- Guides a sprung brass pin that presses a brush against a turning ring and carries 350 A of welding current. The steel deck it sits in must stay insulated from the pin.
- Datum: the deck's top face. The deck is 25 mm thick with a Ø28 H7 hole right through.
- The pin's shank is Ø17.8 and runs down through the deck. A Ø25.8 shoulder starts 40 mm above the datum, and a Ø44 disc at 53 mm.
- A coil spring, Ø24 outside and 28 mm long when fitted, pushes up on the shoulder with about 50 N and needs a floor to stand on.
- As the brush wears, the pin must be able to rise 5 mm and be pushed back down by as much.
- The nearest wall is 35 mm from the axis.
- Warm, with metal dust. 150 a year.

One piece can guide, insulate and seat the spring. Phenolic laminate insulates, stands warmth and turns well, so I turn it from tube.

The lower bore is Ø18, which gives the Ø17.8 shank 0.1 mm all round before the holder is pressed in, and keeps 5 mm of laminate between pin and deck. At 12 mm above the deck it opens to Ø26. That step is the spring's floor, 28 mm under the pin's shoulder, and the wider bore guides the shoulder too, so the pin is held at two heights and brush drag can hardly tilt it.

The body is Ø36 and ends at 48 mm, 5 mm short of the pin's disc, which leaves the travel asked for. Its underside rests on the deck and takes the spring's push. The stem is Ø28.08 for a press fit, with a 1 mm lead-in at its lower end. In the H7 hole that is 0.06 to 0.08 mm of interference, and it closes the bore inside the deck by about as much. The shank keeps about 0.06 mm all round there and still slides.

The part in build123d (millimetres):

```python
"""Contact holder."""

from build123d import *

ADD = Mode.ADD
HEAD_T = 25
CONTACT_HOLE = 28
SPRING_FLOOR = 12
CONTACT_HOLDER = [(9, -HEAD_T), (CONTACT_HOLE / 2 - 0.5, -HEAD_T), (CONTACT_HOLE / 2 + 0.04, 1 - HEAD_T), (CONTACT_HOLE / 2 + 0.04, 0), (18, 0), (18, 48), (13, 48),
                  (13, SPRING_FLOOR), (9, SPRING_FLOOR)]


def turned(profile, mode=ADD, face=Plane.XY):
    """Revolves (radius, height) points about a face's normal."""
    section = Face(Wire.make_polygon([face.from_local_coords((r, 0, z)) for r, z in profile]))
    revolve(section, Axis(face.origin, face.z_dir), mode=mode)


with BuildPart() as holder:
    turned(CONTACT_HOLDER)

result = holder.part
```
